Our brake pump ships without its hose, but with the hollow hose bolt and both sealing washers screwed into the outlet. Something has to fill the hose fitting's place until the workshop removes it.

From the outlet's face outwards come a washer (10 x 14, 1 mm thick), this piece, the second washer, and the bolt's head, 15 mm across. The bolt is M10 x 1 and 20 mm long under the head. At least 7 mm of it should stay in the thread. The port's thread is 10 mm deep. The bolt has a cross hole 5 mm below the head, which must be covered against dirt. A cast lug beside the port leaves 8.9 mm from the bolt's axis.

The bolt is only finger tight. The piece sees no pressure and is thrown away, so it should be cheap and impossible to overlook. 20,000 a year.

Thread engagement limits the length to 20 - 2 - 7 = 11 mm. Below 20 - 2 - 10 = 8 mm the bolt would reach the end of the port's thread before it held the washers. At 9.5 mm the bolt still enters by 8.5 mm, and the wall covers the cross hole.

A plain tube in polypropylene is cheap and strong enough for a finger-tight bolt. Bright orange tells the fitter that it doesn't belong on the road.

The bore is 10.6 mm, widening to 10.9 mm at one end, so it slips over the M10 thread and off the mould's core. Outside it grows from 14.4 to 15.2 mm. The ends cover the 14 mm washers, the flare gives fingers an edge, and the largest radius, 7.6 mm, stays inside the lug's 8.9 mm.

The mould parts at the flared end, where the gate also sits, and the sleeve draws off in one direction without slides.

CAD program (FreeCAD, mm):

```python
"""Sleeve. z = 0 is the end on the first washer, 1 mm out from the outlet's face; z points outwards, to the flared end."""

import math
import FreeCAD as App
import Part
from FreeCAD import Vector

DRAFT = 2
SLEEVE_L = 9.5
SLEEVE_D = 14.4
SLEEVE_FLARE_D = 15.2
SLEEVE_BORE = 10.6
TAPER = math.tan(math.radians(DRAFT))

# The flared outside is an arc that leaves the bottom edge at half the draft
flare = (SLEEVE_FLARE_D - SLEEVE_D) / 2
bulge = math.tan((math.atan(flare / SLEEVE_L) - math.atan(TAPER / 2)) / 2)
arc_mid = Vector(
    (SLEEVE_D + flare - SLEEVE_L * bulge) / 2,
    0,
    (SLEEVE_L + flare * bulge) / 2,
)

bottom = Vector(SLEEVE_D / 2, 0, 0)
top = Vector(SLEEVE_FLARE_D / 2, 0, SLEEVE_L)
outside = Part.Arc(bottom, arc_mid, top).toShape()
inside = Part.makePolygon([
    top,
    Vector(SLEEVE_BORE / 2, 0, SLEEVE_L),
    Vector(SLEEVE_BORE / 2 + 0.15, 0, 0),
    bottom,
])
profile = Part.Face(Part.Wire([outside] + inside.Edges))
sleeve = profile.revolve(Vector(0, 0, 0), Vector(0, 0, 1), 360)

result = sleeve
Part.show(result)
```
